This piece joins the valve to the chamber and gives the gate its seat. Datum: centre of the outer face, depths inward, x away from the gate's pocket.

- Outside: CF300 joint, face 356, 30 x M10 on 325.4, gasket recess 313.5, knife tip 307.3 and 0.65 deep, 20° flank. The chamber's flange has through holes.
- Bore 300, clear.
- It is welded into a plate that lies from 33 to 39 deep and is 416 wide. The plate's opening is 416 round, cut by flats to 390 across both ways.
- The gate's O-ring lands at 316.3 mean diameter, 39 to 39.5 deep; the gate is 332 across.
- Two stop blocks stand on the inner side at y ±160: M4 screws at x 90.5 and 101.5, a 6 mm dowel at x 77.5. Each takes 0.9 kN along x.

High vacuum inside, 150 °C bake. We need 120 a year.

Sealing faces on both sides and a weld between them call for 304L, turned in one piece, then milled and tapped.

The rim is 425 across. It overlaps the plate's opening and stops on the plate at 33 deep, where the outer weld goes. A spigot passes through the plate with 0.2 play all round, and its four flats square the bolt circle to the body. The spigot also puts thick metal under the stop blocks: a 6 mm plate couldn't hold a blind M4 thread 8.5 deep or a dowel hole 7 deep.

The M10 threads are 18 deep with core holes to about 22, so they stay blind and can't leak. The seat stands 0.3 above the spigot out to 334 diameter, which lets the facing tool run out freely after welding and still covers the whole gate. Two grooves across the outer face let test gas reach the gasket.

The part in CadQuery (millimetres):

```python
"""Port flange. The studded side: the gate's seat, and blind holes for the stop blocks."""

from math import radians, tan
import cadquery as cq

FACE_TO_FACE, BORE = 118, 300
GAP = 40
PLATE_T = 6
FLANGE_D, FLANGE_STEP = 425, 1.5
SPIGOT_D, SPIGOT_FLATS = 416, 390  # the plate's opening; the spigot, smaller by the play, reaches out under the stop blocks
SEAT_D, SEAT_RISE, SEAT_RAMP = 334, 0.3, 1  # the gate's seat is raised, so the tool that faces it after welding runs out freely
FLANGE_T = (FACE_TO_FACE - GAP) / 2 - PLATE_T
SPIGOT_Z = -FLANGE_T - PLATE_T
CF_D, CF_CIRCLE, CF_HOLES, CF_TAP = 356, 325.4, 30, 18
CF_WALL, CF_TIP, CF_TIP_DEPTH, CF_FLOOR, CF_FLANK = 313.5, 307.3, 0.65, 1.2, 20
LEAK_W, LEAK_DEPTH = 2.5, 1.2
STUD_D = 10
SOCKET_PLAY = 0.2
STOP_Y = 160
STOP_POST = 12
STOP_SCREWS = (19, 30)
LINK_X = 62
PRESS = 0.02
ROLLER_D = 19
DOWEL_D = 6
DOWEL_OUT = 5
DOWEL_SEAT = (DOWEL_D + PRESS, DOWEL_OUT + 2)  # the blind hole that a dowel's free end slips into
PITCH = {2: 0.4, 3: 0.5, 4: 0.7, 5: 0.8, 6: 1, 8: 1.25, 10: 1.5, 12: 1.75}
STOP_X = LINK_X + ROLLER_D / 2


def tap(d, depth):
    """A blind thread, with its core hole two and a half pitches deeper: the sizes for cboreHole."""
    return round(d - PITCH[d], 1), d, depth, depth + 2.5 * PITCH[d]


def flange_profiles(rise):
    """A flange's section: its outside with a seat of that height, the gasket's recess with the knife edge, and its bore."""
    flank = CF_TIP_DEPTH + (CF_WALL - CF_TIP) / 2 * tan(radians(CF_FLANK))
    seat, spigot, rim = SPIGOT_Z - rise, SPIGOT_D / 2 - SOCKET_PLAY, FLANGE_D / 2
    ramp = [(SEAT_D / 2, seat), (SEAT_D / 2 + SEAT_RAMP, SPIGOT_Z)] if rise else []
    outside = [*ramp, (spigot, SPIGOT_Z), (spigot, -FLANGE_T), (rim, -FLANGE_T), (rim, -FLANGE_STEP - 0.5), (rim - 0.5, -FLANGE_STEP),
               (CF_D / 2 + FLANGE_STEP, -FLANGE_STEP), (CF_D / 2, 0)]
    recess = [(CF_WALL / 2, 0), (CF_WALL / 2, -flank), (CF_TIP / 2, -CF_TIP_DEPTH), (CF_TIP / 2 - 0.3, -CF_FLOOR)]
    return outside, recess, [(BORE / 2, -CF_FLOOR), (BORE / 2, seat + 0.5), (BORE / 2 + 0.5, seat)]


def cf_flange(rise):
    """CF300 face at z = 0; the spigot passes through the port plate, and its flats square the stud circle to the body."""
    outside, recess, bore = flange_profiles(rise)
    body = cq.Workplane("XZ").polyline(outside + recess + bore).close().revolve(360, (0, 0, 0), (0, 1, 0))

    spigot_plane = cq.Workplane("XY", origin=(0, 0, SPIGOT_Z))
    across = SPIGOT_FLATS - 2 * SOCKET_PLAY
    square = spigot_plane.rect(across, across).extrude(PLATE_T)
    flats = spigot_plane.circle(FLANGE_D / 2).extrude(PLATE_T).cut(square)

    face = cq.Workplane("XY")
    leak_r = (CF_WALL + CF_D) / 4
    return (
        body.cut(flats)
        .copyWorkplane(face)
        .polarArray(CF_CIRCLE / 2, 0, 360, CF_HOLES)
        .cboreHole(*tap(STUD_D, CF_TAP))
        # leak-test grooves
        .copyWorkplane(face)
        .pushPoints([(0, leak_r), (0, -leak_r)])
        .rect(LEAK_W, (CF_D - CF_WALL) / 2 + 2 * FLANGE_STEP)
        .cutBlind(-LEAK_DEPTH)
    )


# the flange's inner face, with Z pointing out of it
on_spigot = cq.Workplane(cq.Plane(origin=(0, 0, SPIGOT_Z), xDir=(1, 0, 0), normal=(0, 0, -1)))

result = (
    cf_flange(SEAT_RISE)
    .copyWorkplane(on_spigot)
    .pushPoints([(STOP_X + x, s * STOP_Y) for x in STOP_SCREWS for s in (1, -1)])
    .cboreHole(*tap(4, 8.5))
    .copyWorkplane(on_spigot)
    .pushPoints([(STOP_X + STOP_POST / 2, s * STOP_Y) for s in (1, -1)])
    .hole(*DOWEL_SEAT)
)
```
